An inflated cloth ring forms the frame of a soft gripper, and when it grips, its five lobes are pushed outward with about 10 N each. This piece must keep them from spreading. From the ring's middle, the lobes' ridges stand at 72° steps. They are 80 mm out at a height of 5 mm and 77 mm out at 22 mm. An oval neck, 50 mm wide and 46 high, joins the ring between two ridges, with its centre 3 mm below the middle. The ring is airtight, so nothing may pierce it, and it works near hands and faces. Twenty grippers are built each year, one piece in each.

Ten newtons at each of five corners pull the band with 10 / (2 sin 36°) = 8.5 N. That is little, so what matters is that the band is soft, doesn't stretch much and joins on without a stitch.

I use nylon webbing 1 mm thick, with a TPU backing that welds to the ridges. At 15 mm wide it carries about 0.6 MPa. It sits 12 mm above the middle, where the ridges are near their widest, and its welds keep it from sliding up to where they narrow.

At that height a closed loop would run into the neck, whose top is at 20 mm. The band therefore stays open, and its welds pass the pull to the ring across the gap. It passes all five ridges and stops a little beyond the last one on each side of the neck, with 2 mm of straight end.

The piece is hot cut, which seals its ends against fraying, and then set to its run: corners of 40 mm radius with 47 mm straights between.

The part in build123d (millimetres):

```python
"""Gripper band. Its origin is not the ring's middle but one end of the band, at mid-width on the inner face.
There x runs along the band, y is up on the ring, and z points out from it."""

import math
from build123d import *

SIDES = 5
CUFF_SECTIONS = (  # by the angle from a lobe's ridge: (radius, height) from the belly over the top and round
    (0, ((80, 5), (77, 22), (69, 37), (59, 49), (49, 47), (43, 39), (51, 24), (58, 5), (58, -18), (57, -40), (60, -57), (69, -39), (77, -19))),
    (7, ((79.3, 4), (76, 21), (69, 35), (60, 46), (51, 45), (46, 37), (52, 23), (57, 5), (58, -17), (57, -36), (61, -49), (70, -36), (77, -18))),
    (15, ((77, 1), (75, 16), (70, 27), (63, 35), (57, 34), (54, 29), (55, 18), (55, 4), (55, -14), (56, -29), (61, -38), (70, -32), (76, -17))),
    (25, ((71, -2), (69, 11), (66, 19), (61, 24), (56, 24), (52, 20), (50, 13), (49, 1), (49, -12), (53, -25), (59, -32), (67, -28), (71, -16))),
    (36, ((69, -3), (67, 9), (64, 17), (59, 21), (54, 22), (50, 19), (48, 12), (47, 1), (47, -12), (51, -25), (58, -31), (65, -27), (69, -16))))
BAND = 1
BAND_WIDTH = 15
BAND_RADIUS = 40
BAND_SHORT, BAND_END = 20, 2  # beside the neck it stops this angle short of a whole corner, and runs out straight


def neutral(radius, thick):
    """Where in a bent sheet the length is kept."""
    return 0.38 if radius <= thick else 0.43 if radius <= 3 * thick else 0.5


def straights(run, thick, base=0):
    """A run is length, (angle, inside radius), length and so on. For each straight: its start and end in the flat,
    and its frame once folded. The straight numbered base stays flat and starts at x = 0."""
    x, frame, spans = 0, Location(), []
    for length, bend in zip(run[::2], [*run[1::2], None]):
        spans.append((x, x + length, frame))
        if bend:
            angle, radius = bend
            centre = Pos(0, 0, thick + radius if angle > 0 else -radius)
            frame = frame * Pos(length, 0) * centre * Rot(Y=-angle) * centre.inverse()
            x += length + math.radians(abs(angle)) * (radius + neutral(radius, thick) * thick)
    zero, _, first = spans[base]
    return [(start - zero, end - zero, first.inverse() * frame) for start, end, frame in spans]


def folded(flat, thick, run, base=0):
    """A flat pattern, folded along its run."""
    with BuildPart() as part:
        for (start, end, frame), bend in zip(straights(run, thick, base), [*run[1::2], None]):
            with BuildSketch(mode=Mode.PRIVATE) as panel:
                add(flat.moved(Pos(-start, 0)))
                Rectangle(end - start, 1000, align=(Align.MIN, Align.CENTER), mode=Mode.INTERSECT)
            extrude(panel.sketch.moved(frame), thick, dir=Plane(frame).z_dir)
            if bend:
                angle, radius = bend
                cuts = [Face.extrude(edge, (0, 0, thick)).moved(frame) for edge in panel.edges().group_by(Axis.X)[-1]]
                axis = Axis((end - start, 0, thick + radius), (0, -1, 0)) if angle > 0 else Axis((end - start, 0, -radius), (0, 1, 0))
                revolve(cuts, axis.located(frame), abs(angle))
    return part.part


def strip(width, thick, run):
    """Flat pattern, thickness and run of a strip of one width."""
    with BuildSketch() as flat:
        Rectangle(straights(run, thick)[-1][1], width, align=(Align.MIN, Align.CENTER))
    return flat.sketch, thick, run


SIDE_ANGLE = 360 / SIDES
BAND_CENTRE = CUFF_SECTIONS[0][1][0][0] - BAND_RADIUS
BAND_SIDE = 2 * BAND_CENTRE * math.sin(math.pi / SIDES)
BAND_CORNER = (-SIDE_ANGLE, BAND_RADIUS)
BAND_LAST = (BAND_SHORT - SIDE_ANGLE, BAND_RADIUS)
GRIPPER_BAND = strip(BAND_WIDTH, BAND, (BAND_END, BAND_LAST, *(BAND_SIDE, BAND_CORNER) * (SIDES - 2), BAND_SIDE, BAND_LAST, BAND_END))

result = folded(*GRIPPER_BAND)
```
